This corner leg carries a plasma cutting table's stand on a castor. The same piece serves front right and, turned half round, rear left.

Insets run from the outer vertical corner, heights from the leg's lower end.

- Castor plate: at height 0, inside the corner, reaching 88 mm along both faces; stem at 35/35.
- Front face: cross tubes, M8 at 20 and 95, heights 170 and 744.5; track end plate, M8 at 20/702; tie bar, M6 at 110/712; console arm, M8 at 42, heights 564 and 648; control box, M8 at 30 and 125, heights 257 and 492.
- Side face: brace, M8 at 20 and 95/228; tube, M8 at 45 and 120/712; track spacer, M6 at 120/741.

The screws at 702, 564 and 648 come from outside and find no thread behind.

The loose tray's underside is at 757, its walls 5 mm inside the outer faces; the leg keeps it from sliding. Load: 361 kg on four legs, 885 N each. The stand ships flat. 1,000 a year.

The leg has to offer bolting faces in two directions and still pack flat, so it is one sheet of 3 mm S235, laser-cut, folded once to an angle and powder coated.

- **Width:** each face is 148 mm wide. The outermost hole, at 125 mm, keeps 18.5 mm of metal beside it. Below a height of 150 mm the faces taper to 88 mm, the reach of the castor plate.
- **Load:** at the narrow toe the section is (88 + 88 - 3) × 3 = 519 mm², so 885 N gives 1.7 MPa in plain compression. Bending from the castor comes on top.
- **Top:** at 770 mm it stands 13 mm above the tray's underside. With 3 mm sheet, 2 mm of play remains beside the tray.
- **Holes:** three are 10.5 mm, for M8 weld nuts, where screws come from outside and find no thread. The other M8 holes are 9 mm, the M6 holes 6.6 mm.
- **Edges:** broken by 0.3 mm, as hands meet them.

The part in OpenSCAD (millimetres):

```openscad
// Right leg. Front right, with the holes for console arm and control box; the rear left leg is the same piece.

$fn = 96;
eps = 0.01;

CLEAR_6 = 6.6;  // clearance holes
CLEAR_8 = 9;
EDGE_BREAK = 0.3;  // on the cut outline of sheet pieces that a hand meets and that are too large to tumble
HALF = 700;  // centre to the legs' outer faces
CASTOR_H = 128;
LEG_T = 3;
LEG_W = 148;
LEG_TOE = 88;
LEG_TOP = 898;
LEG_KNEE = 278;
TUBE = 25;
TUBE_BOLTS = [20, 95];  // from the leg's corner
TRAY_Z = 885;
TOP_TUBE_Z = TRAY_Z - TUBE / 2;
FRONT_BRACE_Z = 298;
SIDE_BRACE_Z = 356;
SIDE_TUBE_H = 40;
SIDE_TUBE_BOLTS = [45, 120];
SIDE_TUBE_Z = TRAY_Z - TUBE - SIDE_TUBE_H / 2;
WELD_NUT_HOLE = 10.5;  // DIN 929 M8
TIE_Z = 840;
TIE_BOLT = 110;
SPACER_Y = 580;
SPACER_Z = 869;
END_BOLT_Z = 830;
ARM_BOLT_X = 658;
ARM_BOLT_ZS = [692, 776];
BOX_BOLTS = [for (x = [575, 670], z = [385, 620]) [x, z]];  // from inside the leg, so that the box goes on and off shut

high = LEG_TOP - CASTOR_H;
knee = LEG_KNEE - CASTOR_H;
bend_r = 2 * LEG_T;  // outside of the bend

// Holes through a flange; places are [distance from the leg's corner, height above the floor]
module holes(d, places) {
    for (p = places)
        translate([p[0], p[1] - CASTOR_H, -eps])
            cylinder(d = d, h = LEG_T + 2 * eps);
}

module flange_outline() {
    polygon([
        [0, 0], [LEG_TOE, 0], [LEG_W, knee],
        [LEG_W, high - 14], [LEG_W - 20, high], [0, high]
    ]);
}

// A flange lying flat, x away from the leg's corner and y up the leg; the children are cut from it
module flange() {
    difference() {
        intersection() {
            hull() {
                linear_extrude(LEG_T)
                    offset(delta = -EDGE_BREAK) flange_outline();
                translate([0, 0, EDGE_BREAK])
                    linear_extrude(LEG_T - 2 * EDGE_BREAK) flange_outline();
            }
            translate([bend_r - eps, -1, -1])
                cube([LEG_W, high + 2, LEG_T + 2]);
        }
        children();
    }
}

module bend() {
    c = EDGE_BREAK;
    r = bend_r - LEG_T;
    translate([-bend_r, bend_r, 0])
        rotate([0, 0, -90])
            rotate_extrude(angle = 90)
                polygon([
                    [r + c, 0], [bend_r - c, 0],
                    [bend_r, c], [bend_r, high - c],
                    [bend_r - c, high], [r + c, high],
                    [r, high - c], [r, c]
                ]);
}

// The outer corner stands on the origin.
union() {
    bend();

    // front
    rotate([90, 0, 180])
        flange() {
            holes(CLEAR_8, [for (b = TUBE_BOLTS, z = [TOP_TUBE_Z, FRONT_BRACE_Z]) [b, z]]);
            holes(WELD_NUT_HOLE, [[TUBE_BOLTS[0], END_BOLT_Z]]);
            holes(CLEAR_6, [[TIE_BOLT, TIE_Z]]);
            holes(WELD_NUT_HOLE, [for (z = ARM_BOLT_ZS) [HALF - ARM_BOLT_X, z]]);
            holes(CLEAR_8, [for (p = BOX_BOLTS) [HALF - p[0], p[1]]]);
        }

    // side
    translate([-LEG_T, 0, 0])
        rotate([90, 0, 90])
            flange() {
                holes(CLEAR_8, [for (b = TUBE_BOLTS) [b, SIDE_BRACE_Z]]);
                holes(CLEAR_8, [for (b = SIDE_TUBE_BOLTS) [b, SIDE_TUBE_Z]]);
                holes(CLEAR_6, [[HALF - SPACER_Y, SPACER_Z]]);
            }
}
```
